A corrugated cable conduit loops round a motor on a robot's turning column. It needs a support on each side of the column, and both should be the same part. The origin is midway between the two threads in the column's pad.

- Pad: level, 64 mm along the conduit, reaching 20 mm inward and 28 mm outward. Two M8 threads, 30 mm apart along the conduit, are tightened from above.
- Conduit clamp: flat base 143 mm above the pad, centred 104 mm outward. Two M6 threads in its base lie 26 mm inward and outward of that centre and are screwed from below. The conduit's centre is 45 mm above the base.
- Allow 100 N in any direction at the conduit's centre.
- Hosed water and dust.
- 600 a year.

Two level faces at different heights suggest a strip with two bends: foot, leg and shelf. I cut it by laser from 4.76 mm S355, 56 mm wide, bend it and powder coat it.

The worst load is 100 N square to the line from the lower bend to the conduit's centre, 206 mm away. The 20.6 N·m bends the strip to 97 MPa, about a quarter of its yield strength.

The leg leans outward at 80° from level and the shelf runs on outward from it, so nothing stands over the foot and both M8 screws can be reached from above. The shelf ends 40 mm beyond the clamp's centre. Its 6.6 mm holes let the M6 screws come up from below.

Holes and outline are symmetrical about the strip's centreline, so the same piece serves left and right.

CAD program (FreeCAD, mm):

```python
"""Conduit bracket."""

import math
import FreeCAD as App
import Part
from FreeCAD import Vector

BRACKET_T = 4.76
BEND_R = 7
CLEAR = {3: 3.4, 4: 4.5, 5: 5.5, 6: 6.6, 8: 9, 10: 11, 12: 13.5, 16: 17.5}
CLAMP_Y = 270
CLAMP_Z = 565
CLAMP_RISE = 45
BRACKET_FOOT_Y = 166
BRACKET_FOOT_Z = 377

BRACKET_LEAN, BRACKET_FOOT, BRACKET_W, CLAMP_SCREW_Y = 80, 34, 56, 26
BRACKET_RISE = CLAMP_Z - CLAMP_RISE - BRACKET_T - BRACKET_FOOT_Z
BRACKET_LEG = BRACKET_RISE / math.sin(math.radians(BRACKET_LEAN)) - (2 * BEND_R + BRACKET_T) * math.tan(math.radians(BRACKET_LEAN / 2))
SHELF_CENTRE = CLAMP_Y - BRACKET_FOOT_Y


def bend(centre, r, start, end):
    """An arc about a bend's centre, by lean in degrees: below the centre, or above it if r is negative."""
    points = []
    for angle in (start, (start + end) / 2, end):
        a = math.radians(angle)
        points.append(centre + Vector(r * math.sin(a), 0, -r * math.cos(a)))
    return Part.Arc(*points).toShape(), points[0], points[-1]


def bracket_profile():
    """The side view of the folded plate, on its -y side."""
    y = -BRACKET_W / 2
    lean = math.radians(BRACKET_LEAN)
    outer = BEND_R + BRACKET_T
    foot_end = BRACKET_FOOT - 14
    shelf_start = foot_end + (BEND_R + outer) * math.sin(lean) + BRACKET_LEG * math.cos(lean)
    low = Vector(foot_end, y, outer)
    high = Vector(shelf_start, y, BRACKET_RISE - BEND_R)

    under_foot, a0, a1 = bend(low, outer, 0, BRACKET_LEAN)
    under_shelf, b0, b1 = bend(high, -BEND_R, BRACKET_LEAN, 0)
    over_shelf, c0, c1 = bend(high, -outer, 0, BRACKET_LEAN)
    over_foot, d0, d1 = bend(low, BEND_R, BRACKET_LEAN, 0)

    foot_bottom = Vector(-14, y, 0)
    foot_top = Vector(-14, y, BRACKET_T)
    shelf_bottom = Vector(SHELF_CENTRE + 40, y, BRACKET_RISE)
    shelf_top = Vector(SHELF_CENTRE + 40, y, BRACKET_RISE + BRACKET_T)
    return Part.Face(Part.Wire([
        Part.makeLine(foot_bottom, a0),
        under_foot,
        Part.makeLine(a1, b0),
        under_shelf,
        Part.makeLine(b1, shelf_bottom),
        Part.makeLine(shelf_bottom, shelf_top),
        Part.makeLine(shelf_top, c0),
        over_shelf,
        Part.makeLine(c1, d0),
        over_foot,
        Part.makeLine(d1, foot_top),
        Part.makeLine(foot_top, foot_bottom),
    ]))


def make_conduit_bracket():
    bracket = bracket_profile().extrude(Vector(0, BRACKET_W, 0))

    # upright corner edges at the ends of the foot and the shelf
    corners = [
        e for e in bracket.Edges
        if abs(e.Length - BRACKET_T) < 1e-4
        and min(abs(e.CenterOfMass.x + 14), abs(e.CenterOfMass.x - SHELF_CENTRE - 40)) < 1e-4
    ]
    bracket = bracket.makeFillet(5, corners)

    holes = [(0, y, 0, CLEAR[8]) for y in (-15, 15)]
    holes += [(SHELF_CENTRE + x, 0, BRACKET_RISE, CLEAR[6]) for x in (-CLAMP_SCREW_Y, CLAMP_SCREW_Y)]
    for x, y, z, d in holes:
        bracket = bracket.cut(Part.makeCylinder(d / 2, BRACKET_T + 2, Vector(x, y, z - 1)))
    return bracket


result = make_conduit_bracket()
Part.show(result)
```
